- Holds the fixed half of a motor's feedback: a generator core and a sensor board. Fitters turn it to set commutation, then clamp it.
- Datum: the face on which it seats, z = 0, z rearward.
- Motor shield: bore 100, 31 deep, in a flat seat 125 across. Three M4 threads at radius 56.5, at 30, 150 and 270 degrees. Setting range: 10 degrees each way.
- Generator core: outside 83.9, z = -22 to -12, bore 50.4, glued in. A 3.1 mm notch at 90 degrees must be clocked to the board.
- Its winding stands up to 6 mm out at both ends, within radius 35.
- Board: 100 across, seated at z = 3; three M3 screws at radius 44.5, at 60, 180 and 300 degrees.
- Magnets on the shaft, 48 mm across and up, end at z = 0 and will pull the core sideways as it goes in.
- About 105 C; 3,000 a year.

Core, board and pilot must share one axis, so the pilot and the core's seat are turned in one chucking, from aluminium.

The body reaches forward to z = -30. On the way in it is 8 mm inside the shield's bore before the core meets the first magnet, so the pull cannot knock them together. Only the last 5 mm, at 99.95, fit closely; the rest is 99.5 and slides easily.

Inside, an 84 mm bore takes the core against a shoulder at z = -12, with 0.1 mm for glue. Behind it the bore is 80 mm, clear of the winding.

The 3 mm flange, 124 across, has three slots that span 20 degrees, for the setting range. The M3 threads are 8 mm deep and run through the flange into the body's wall. A 2.97 mm radial hole at z = -20 takes a pressed pin for the core's notch.

The part in FreeCAD (millimetres):

```python
"""Tacho carrier. z = 0 where its flange seats on the rear shield."""

import math
import FreeCAD as App
import Part
from FreeCAD import Vector

HOUSING_AT, HOUSING_L = 72, 286
REAR_AT = HOUSING_AT + HOUSING_L
LEAD_IN = 0.5
PILOT_PLAY = 0.05
PIN_FIT = 0.03
POT_BORE = 100
POT_PILOT_L = 6
TACHO_AT, TACHO_SHEETS, TACHO_SHEET_T = 336, 20, 0.5
TACHO_L = TACHO_SHEETS * TACHO_SHEET_T
TACHO_D = 84
TACHO_PIN_D = 3
TACHO_PIN_L = 8
TACHO_PIN_AT = 338
CARRIER_D, CARRIER_T, CARRIER_BODY_D, CARRIER_BORE, CARRIER_L = 124, 3, 99.5, 80, 30  # its body is guided 8 before the core reaches the magnets
SET_R, SET_ARC, SET_TURNS = 56.5, 20, (30, 150, 270)  # the slots let the carrier turn 10 degrees each way, to set the commutation
BOARD_SCREW_R, BOARD_SCREW_TURNS, BOARD_THREAD_L, BOARD_DRILL_L = 44.5, (60, 180, 300), 8, 10
CLEAR_M4 = 4.5


def tan(degrees):
    return math.tan(math.radians(degrees))


def polar(radius, degrees, z=0):
    return Vector(radius * math.cos(math.radians(degrees)), radius * math.sin(math.radians(degrees)), z)


BOARD_SCREWS = [polar(BOARD_SCREW_R, a, CARRIER_T) for a in BOARD_SCREW_TURNS]


def turned(rows):
    """A solid turned piece, from rows of diameter and z, upward."""
    pieces = []
    for (d1, z1), (d2, z2) in zip(rows, rows[1:]):
        if z1 == z2:
            continue
        if d1 == d2:
            pieces.append(Part.makeCylinder(d1 / 2, z2 - z1, Vector(0, 0, z1)))
        else:
            pieces.append(Part.makeCone(d1 / 2, d2 / 2, z2 - z1, Vector(0, 0, z1)))
    return pieces[0].multiFuse(pieces[1:]).removeSplitter()


def tapped(diameter, pitch, thread_length, drill_length):
    """A blind tapped hole from z = 0 downward, with the drill's point."""
    core = round(diameter - pitch, 1)
    return turned([(0, -drill_length - core / 2 * tan(20)), (core, -drill_length), (core, -thread_length), (diameter, -thread_length), (diameter, 0)])


def arc_slot(radius, start, end, width, height):
    """A slot along an arc about the axis, with round ends, from z = 0 upward."""
    r = width / 2
    middle = (start + end) / 2
    outline = Part.Wire([
        Part.Arc(polar(radius + r, start), polar(radius + r, middle), polar(radius + r, end)).toShape(),
        Part.Arc(polar(radius + r, end), polar(radius, end) + polar(r, end + 90), polar(radius - r, end)).toShape(),
        Part.Arc(polar(radius - r, end), polar(radius - r, middle), polar(radius - r, start)).toShape(),
        Part.Arc(polar(radius - r, start), polar(radius, start) + polar(r, start - 90), polar(radius + r, start)).toShape(),
    ])
    return Part.Face(outline).extrude(Vector(0, 0, height))


TACHO_PIN_TURN = 90
TACHO_SHOULDER = TACHO_AT + TACHO_L - REAR_AT
CARRIER_OUTSIDE = [(CARRIER_BODY_D - 2, -CARRIER_L), (CARRIER_BODY_D, 1 - CARRIER_L), (CARRIER_BODY_D, -POT_PILOT_L - 1), (POT_BORE - PILOT_PLAY, 1 - POT_PILOT_L), (POT_BORE - PILOT_PLAY, 0), (CARRIER_D, 0), (CARRIER_D, CARRIER_T)]
CARRIER_INSIDE = [(TACHO_D + 1, -CARRIER_L), (TACHO_D, LEAD_IN - CARRIER_L), (TACHO_D, TACHO_SHOULDER), (CARRIER_BORE, TACHO_SHOULDER), (CARRIER_BORE, CARRIER_T)]

carrier = turned(CARRIER_OUTSIDE).cut(turned(CARRIER_INSIDE))
for turn in SET_TURNS:
    carrier = carrier.cut(arc_slot(SET_R, turn - SET_ARC / 2, turn + SET_ARC / 2, CLEAR_M4, CARRIER_T))
for place in BOARD_SCREWS:
    carrier = carrier.cut(tapped(3, 0.5, BOARD_THREAD_L, BOARD_DRILL_L).translated(place))
pin_hole = Part.makeCylinder(
    (TACHO_PIN_D - PIN_FIT) / 2,
    TACHO_PIN_L + 3,
    polar(CARRIER_BODY_D / 2 - TACHO_PIN_L - 2, TACHO_PIN_TURN, TACHO_PIN_AT - REAR_AT),
    polar(1, TACHO_PIN_TURN),
)
carrier = carrier.cut(pin_hole)

result = carrier.removeSplitter()
Part.show(result)
```
